The white skirt of a reception robot gets a grey panel down its front, as decoration and as a guard against shoes. Heights are above the floor.

- It lies on the skirt's smooth, curved front, which leans back as it rises: 200 mm ahead of the robot's middle at 55 mm, 187 at 130, 154 at 210, 118 at 310 and 102 at 394.
- Below, a separate rim begins at 55 mm. Above, the skirt's lip sits at 388 mm.
- A grey panel on the hips carries the line on upward; it starts 27 mm wide.
- Raised blue lines run down the skirt on both sides, and at the foot they are about 105 mm from the centre.
- No fixings may show. It sees scuffs, but carries no load.
- Quantity: 60 a year.

The panel has to follow a double-curved surface closely, and nothing may show from outside. A thin sheet formed over the same front shape and bonded on does both. ABS of 1.2 mm is enough, since the skirt behind it carries every knock. With 0.15 mm of glue it stands 1.35 mm proud, which makes a crisp edge between the colours.

All of the surface faces forward, so the sheet comes straight off its buck. The outline is then trimmed on the router and the panel sprayed grey.

The edge is one smooth curve on each side. At the foot the panel is about 190 mm wide and stays inside the blue lines. It narrows quickly and reaches 27 mm at the top, where the hip panel takes over. It starts 1 mm above the rim's joint and ends just below the lip, so neither neighbour presses on it.

The model, in FreeCAD:

```python
"""Skirt panel."""

import math
import FreeCAD as App
import Part
from FreeCAD import Vector

TRIM = 1.2  # the thin formed panels that are bonded onto skirt and hips
BOND = 0.15
FAR = 600  # reach of cutting bodies
SKIRT = ((55, 249, -200, 285, 72, 54), (90, 246, -197, 283, 74, 42), (130, 235, -187, 270, 77, 28), (170, 213, -171, 246, 80, 20), (210, 184, -154, 214, 83, 16),
         (260, 151, -134, 171, 88, 10), (310, 127, -118, 135, 93, 4), (355, 116, -109, 114, 97, 0), (394, 112, -104, 106, 100, 0))
SKIRT_CROWN, SKIRT_EDGE = 14, 388  # how softly the sides run into the corners; the top edge, on which the lip lies
SKIRT_PANEL = ((98, 50), (92, 65), (61, 114), (40, 166), (27, 221), (17, 294), (13.5, 380), (13.5, 400))  # edge of the front panel: x, z
PLATE_Z = 55


def trefoil(half, front, back, corner, tail):
    """The +x half of a blunt triangle with round corners and crowned sides, from front to back."""
    centres = [Vector(way * x, y, 0) for x, y in ((half - corner, front + corner), (tail, back - corner)) for way in (1, -1)]
    points = []
    for k in range(241):
        way = Vector(math.sin(math.pi * k / 240), -math.cos(math.pi * k / 240), 0)
        shares = [weight * math.exp(c.dot(way) / SKIRT_CROWN) for c, weight in zip(centres, (2, 2, 1, 1))]
        points.append(sum((c * (s / sum(shares)) for c, s in zip(centres, shares)), way * corner))
    return points


def spaced(half, count=14):
    """Points all round an outline, closer where it turns."""
    legs = [b - a for a, b in zip(half, half[1:])]
    whole = sum(leg.Length for leg in legs)
    run = [0]
    for a, b in zip([legs[0], *legs], legs):
        run.append(run[-1] + 2 * b.Length / whole + a.getAngle(b) / math.pi)
    points = [half[0]]
    i = 0
    for k in range(1, count):
        s = run[-1] * k / count
        while run[i + 1] <= s:
            i += 1
        points.append(half[i] + legs[i] * ((s - run[i]) / (run[i + 1] - run[i])))
    points.append(half[-1])
    return points + [Vector(-p.x, p.y, 0) for p in points[-2:0:-1]]


def even(rows, count):
    """Rows at even steps, on curves that pass through the given ones and never overshoot them."""
    steps = [math.hypot(b[0] - a[0], max(abs(v - u) for u, v in zip(a[1:4], b[1:4]))) for a, b in zip(rows, rows[1:])]
    rates = [[(v - u) / h for u, v in zip(a, b)] for a, b, h in zip(rows, rows[1:], steps)]
    slopes = [rates[0], *([2 * p * q / (p + q) if p * q > 0 else 0 for p, q in zip(a, b)] for a, b in zip(rates, rates[1:])), rates[-1]]
    out = []
    for i in range(count):
        s, k = i * sum(steps) / (count - 1), 0
        while k < len(steps) - 1 and s > steps[k]:
            s, k = s - steps[k], k + 1
        t, h = s / steps[k], steps[k]
        out.append([(1 + 2 * t) * (1 - t) ** 2 * a + t * (1 - t) ** 2 * h * p + t * t * (3 - 2 * t) * b + t * t * (t - 1) * h * q
                    for a, b, p, q in zip(rows[k], rows[k + 1], slopes[k], slopes[k + 1])])
    return out


def skin(rows, wall=0.0):
    """A smooth solid through rows; with wall, the room inside it, which runs past the ends."""
    levels = even(rows, 2 * len(rows))
    rings = [spaced(trefoil(*row[1:])) for row in levels]
    wires = []
    for k, ring in enumerate(rings):
        low, high = max(k - 1, 0), min(k + 1, len(rings) - 1)
        outs = [(b - a).cross(Vector(0, 0, 1)).normalize() for a, b in zip([ring[-1], *ring], [*ring[1:], ring[0]])]
        slopes = [(b - a).dot(n) / (levels[high][0] - levels[low][0]) for a, b, n in zip(rings[low], rings[high], outs)]
        rise = wall * sum(s / math.hypot(1, s) for s in slopes) / len(slopes)
        if k == 0:
            rise = -wall / 3
        if k == len(rings) - 1:
            rise = wall / 3
        points = [p - n * (wall * math.hypot(1, s) - rise * s) + Vector(0, 0, levels[k][0] + rise) for p, n, s in zip(ring, outs, slopes)]
        start = len(points) * 5 // 8  # the surface closes clear of every seam
        curve = Part.BSplineCurve()
        curve.interpolate(Points=points[start:] + points[:start], PeriodicFlag=True, Parameters=[float(i) for i in range(len(points) + 1)])
        wires.append(Part.Wire([curve.toShape()]))
    return Part.makeLoft(wires, True, False, False, 8)


def frontal(edge):
    """What lies in front of the middle plane, between an edge (x, z) and its mirror image."""
    right, left = ([Vector(sign * x, 0, z) for x, z in edge] for sign in (1, -1))
    sides = []
    for points in (right, left):
        curve = Part.BSplineCurve()
        curve.interpolate(points)
        sides.append(curve.toShape())
    bottom, top = (Part.makeLine(left[k], right[k]) for k in (0, -1))
    return Part.Face(Part.Wire([sides[0], top, sides[1], bottom])).extrude(Vector(0, -FAR, 0))


def span(x, low, high):
    return Part.makeBox(2 * x, 2 * FAR, high - low, Vector(-x, -FAR, low))


def layer(rows, outer, thickness, window):
    """What a window holds of a layer on the skin through rows, from outer under its surface."""
    return window.common(skin(rows, outer)).cut(skin(rows, outer + thickness))


window = frontal(SKIRT_PANEL).common(span(FAR, PLATE_Z + 1, SKIRT_EDGE - BOND))
result = layer(SKIRT, -BOND - TRIM, TRIM, window)
Part.show(result)
```
